Each side of a motion seat slides up and down on a profile rail. I need the upright that holds this rail true against the base's side frame.

Zero is the upright's foot. Its back lies on the flat frame. Two M8 screws come through from outside at heights 15 and 121, and reach 8.5 mm past the frame's face; they must not touch the rail. The rail is 20 mm wide and 184 long, with its top at 208. Its M5 screws sit 10, 70 and 130 mm below that top and reach 7 mm beyond its base. The carriage is 44 mm wide, runs 4.6 mm above the rail's base, and its centre moves between 77 and 157.

The carriage brings 250 N square to the rail and 35 N m of tilt, reversing. The opening around the upright is 84 mm wide. Joints must not slip. 800 a year, indoors.

A rail is only as straight as its seat, so the seat is machined. Bright bar is cold-drawn, and would bow once a channel is milled into one side. I start from hot-rolled S235 flat bar, 70 × 20 mm, sawn to 208 mm, mill it on all four sides to 64 × 18 mm, and then mill a channel 54 mm wide and 9 mm deep along it.

The 9 mm web left behind the rail suits both sets of screws: the M8 ends 0.5 mm short of the rail, and the M5 has 7 mm of thread. All five holes are tapped through.

With the carriage at its top, 36 mm above the upper M8, the moment there is 35 + 250 × 0.036 = 44 N m. The web alone, less the hole, has 756 mm³, so it sees 58 MPa. The two lips, 5 mm thick, make the section nearly three times as stiff as the bare web. They leave 5 mm on each side of the carriage.

The post is powder-coated, but its seats stay bare, since paint would creep under the screws and let the joints slip.

The model, in CadQuery:

```python
"""Post. Along x, its back on z = 0."""

import cadquery as cq


class Section:
    """Stock as it is sawn: w across, h high."""

    def __init__(self, kind, w, h, wall=0, r=0):
        self.kind, self.w, self.h, self.wall, self.r = kind, w, h, wall, r


TUBE_15_30 = Section("box", 15, 30, 2, 3)
SILL_Z = 80
RAIL_Z = 216
SILL_TOP = SILL_Z + TUBE_15_30.h / 2
POST_SCREW_Z = (110, RAIL_Z)
POST_W, POST_DEEP, POST_WEB, POST_LIP, POST_TOP = 64, 18, 9, 5, 303
POST_L = POST_TOP - SILL_TOP
GUIDE_HOLES = (10, 70, 130)


def post_taps():
    """Along the post from its foot: the rail's screws, then those of the frame."""
    return [(5, POST_L - down) for down in GUIDE_HOLES] + [(8, z - SILL_TOP) for z in POST_SCREW_Z]


web_plane = cq.Workplane("XY", origin=(0, 0, POST_WEB))

post = (
    cq.Workplane("XY")
    .box(POST_L, POST_W, POST_DEEP, centered=(False, True, False))
    .cut(web_plane.box(POST_L, POST_W - 2 * POST_LIP, POST_DEEP, centered=(False, True, False)))
)
for d, x in post_taps():
    post = post.copyWorkplane(web_plane).pushPoints([(x, 0)]).hole(d)

result = post
```
